Design the axle of a robot's two-wheel drive unit. One wheel is fixed to it; the other slips on a spring-loaded clutch. Positions are x in mm from the unit's centre.

| On the axle | Bore | x |
|---|---|---|
| Fixed wheel, blind bore, pressed | 2.57 | 16 to 22.8 |
| Bearing wall | 3.2 | 14.35 to 15.75 |
| Bevel pinion, pressed, stops at 3 | 2.95 | 3 to 14.2 |
| Bearing wall | 4.2 | -14.35 to -15.75 |
| Clutch collar, pressed, stops at -18.8 | 3.95 | -16.2 to -18.8 |
| Slipping wheel | 5.2 | -18.8 to -21.2 |
| Washer | 5.3 | -21.2 to -22.2 |
| Spring, 6.4 outside, 4 N | 5.4 | -22.2 to -26.7 |

The spring needs a stop at its outer end. All but the bearing walls is threaded on from the +x end; the walls are split at the axle's height and close round it. The unit swings in a round well 60 across. Each wheel carries 1.2 N, and torque peaks at 40 mN m. Floor dust reaches it. We use 200,000 a year.

All that is threaded on comes from one end, so the axle must grow thicker toward the other. It has four steps, 2.6, 3, 4 and 5 mm, and a head. Each pressed part then slides freely over the thinner steps before it and grips only on its own.

A smooth seat can't be trusted to hold the fixed wheel. The wheel is moulded in ABS and its press is only 0.03, which the scatter of a moulded bore can use up; then nothing carries the 40 mN m. So the three pressed seats have straight knurls, rolled to stand 0.1 over the step: 2.7 across from x 16.5 to 22, 3.1 from 3.5 to 13.5, and 4.1 from -16.5 to -18.5. Each still passes through the bores that go over it, and the bearings keep plain steel. Even in a bore of 2.6, the fixed wheel's 16 ridges bite 0.05 deep over a length of 5.5. At peak torque they press on the ABS with 40 / (1.3 x 16 x 5.5 x 0.05) = 7 MPa, and it yields at about 40.

The shoulders do the measuring. The pinion stops at x 3 and the collar at x -18.8. With the head's face at -26.7, that fixes the spring's length, and so the clutch's force, without any adjustment on the line.

The head is 7.5 across, wider than the 6.4 spring, and 1.2 thick. Its edge swings at a radius of 28.1, which leaves 1.9 to the wall of the well.

C10C wire is cold headed and extruded into this shape with no turning, and the knurls are rolled on. It is then zinc plated, as damp floor dust would rust it. The weakest section is the 2.6 end: 16 x 40 / (π x 2.6³) = 12 MPa at peak torque. The axle is 50.7 long, with 0.3 chamfers at both ends.

The model, in FreeCAD:

```python
"""Drive axle, along z from its fixed wheel's end: z = 22.8 - x."""

import FreeCAD as App
import Part
from FreeCAD import Vector

WHEEL_W = 8
TRACK = 40
SHAFT_D = 3
PINION_FROM = 3
CLUTCH_SEAT_D, COLLAR_SEAT_D, WHEEL_SEAT_D, WHEEL_FLOOR = 5, 4, 2.6, 1.2
AXLE_END = TRACK / 2 + WHEEL_W / 2 - WHEEL_FLOOR
CLUTCH_WEB = 2.4
WASHER = (5.3, 10, 1)
SPRING_L = 4.5
COLLAR_X, WASHER_X = (CLUTCH_WEB - TRACK) / 2, -(CLUTCH_WEB + TRACK) / 2 - WASHER[2]
HEAD_X = WASHER_X - SPRING_L


def section(*points):
    """Half a section (r, z) for a revolve about z."""
    corners = [Vector(r, 0, z) for r, z in points]
    return Part.Face(Part.makePolygon(corners + corners[:1]))


def wire_profile(steps, head=None):
    """(r, z) of a pointed steel shaft. steps: each diameter and where it ends; head: its diameter and height."""
    c, points, start = 0.3, [], 0
    for d, end in (*steps, (head[0], steps[-1][1] + head[1])) if head else steps:
        points += [(d / 2, start), (d / 2, end)]
        start = end
    (tip, _), *middle, (r, top) = points
    return [(0, 0), (tip - c, 0), (tip, c), *middle, (r, top - c), (r - c, top), (0, top)]


def wire_shaft(*sizes):
    return section(*wire_profile(*sizes)).revolve(Vector(0, 0, 0), Vector(0, 0, 1), 360)


def steps_from(tip, *steps):
    """Diameters, and the places in the robot where they end, as lengths from the shaft's tip."""
    return [(d, abs(end - tip)) for d, end in steps]


DRIVE_AXLE = steps_from(AXLE_END, (WHEEL_SEAT_D, (TRACK - WHEEL_W) / 2), (SHAFT_D, PINION_FROM), (COLLAR_SEAT_D, COLLAR_X), (CLUTCH_SEAT_D, HEAD_X)), (7.5, 1.2)

# Straight knurls hold the pressed parts: the step's diameter, the x where they start and end, and the number of ridges
KNURLS = (WHEEL_SEAT_D, 22, 16.5, 16), (SHAFT_D, 13.5, 3.5, 19), (COLLAR_SEAT_D, -16.5, -18.5, 25)
KNURL_OVER, RIDGE_W = 0.1, 0.2  # on the step's diameter; each ridge is the corner of a square bar

bars = []
for d, start, end, ridges in KNURLS:
    bar = Part.makeBox(RIDGE_W, RIDGE_W, start - end, Vector(-RIDGE_W / 2, -RIDGE_W / 2, 0))
    bar.rotate(Vector(0, 0, 0), Vector(0, 0, 1), 45)
    bar.translate(Vector((d + KNURL_OVER) / 2 - RIDGE_W / 2**0.5, 0, AXLE_END - start))
    for i in range(ridges):
        bars.append(bar.rotated(Vector(0, 0, 0), Vector(0, 0, 1), (2 * i + 1) * 180 / ridges))

axle = wire_shaft(*DRIVE_AXLE).multiFuse(bars).removeSplitter()

result = axle
Part.show(result)
```
